Six of these join a toothed steel ring, 6 mm thick, to the 2 mm flange of a winch drum, so 300,000 are needed a year. The holes are 5.1 mm, at 57 mm radius, and countersunk at 90 degrees to 6.7 mm on the ring's outer face; on the flange's side a strap runs past, and there the sheet is sunk by 2 mm in a channel 17 mm wide, from 44.5 to 61.5 mm radius. At the rated pull the drum carries 110 N m and the teeth 1.7 kN, both parts are already zinc plated when they are joined, and the winch stays outdoors.

The worst rivet takes its share of the torque, 110/0.057/6 = 320 N, plus a sixth of the tooth load, 290 N. That is about 0.6 kN in shear, or 31 MPa on a solid 5 mm shank, so soft C10C is enough. It can be headed cold from wire at this number, and is zinc plated before it is set, as the winch stays outdoors.

The head is 8 mm across and 2 mm high, with a rounded edge, and fills the channel's depth without standing into the strap's lane.

The other end is hollow, 3.4 mm wide and 3.5 mm deep. It flares into the countersink to 6.6 mm and ends flush, with far less force than upsetting a solid end, which is kinder to the plated parts. The hollow stops 2.5 mm short of the joint between flange and ring, so the shear falls on solid metal.

The model, in OpenSCAD:

```openscad
// Rivet. Semi-tubular; its hollow end is flared flush into the gear.

$fn = 96;

GEAR_T = 6;
FLANGE_T = 2;
RIVET_D = 5;
RIVET_FLARE = 6.6;
RIVET_HEAD_D = 8;
RIVET_HEAD_H = 2;
RIVET_ROUND = 1.5;
RIVET_BORE = 3.4;
RIVET_BORE_L = 3.5;

r = RIVET_D / 2;
flare = RIVET_FLARE / 2;
bore = RIVET_BORE / 2;
grip = FLANGE_T + GEAR_T;

// A solid about z through (radius, z) corners.
module turned(profile) {
    rotate_extrude() polygon(profile);
}

module rivet() {
    turned([
        [0, -RIVET_HEAD_H],
        // rounded rim of the head
        for (a = [-90 : 360 / $fn : 0])
            [RIVET_HEAD_D / 2 - RIVET_ROUND + RIVET_ROUND * cos(a),
             -RIVET_HEAD_H + RIVET_ROUND + RIVET_ROUND * sin(a)],
        [RIVET_HEAD_D / 2, 0],
        [r, 0],
        [r, grip - flare + r],
        [flare, grip],
        [flare - 0.5, grip],
        [bore, grip - flare + 0.5 + bore],
        [bore, grip - RIVET_BORE_L],
        [0, grip - RIVET_BORE_L]
    ]);
}

rivet();
```
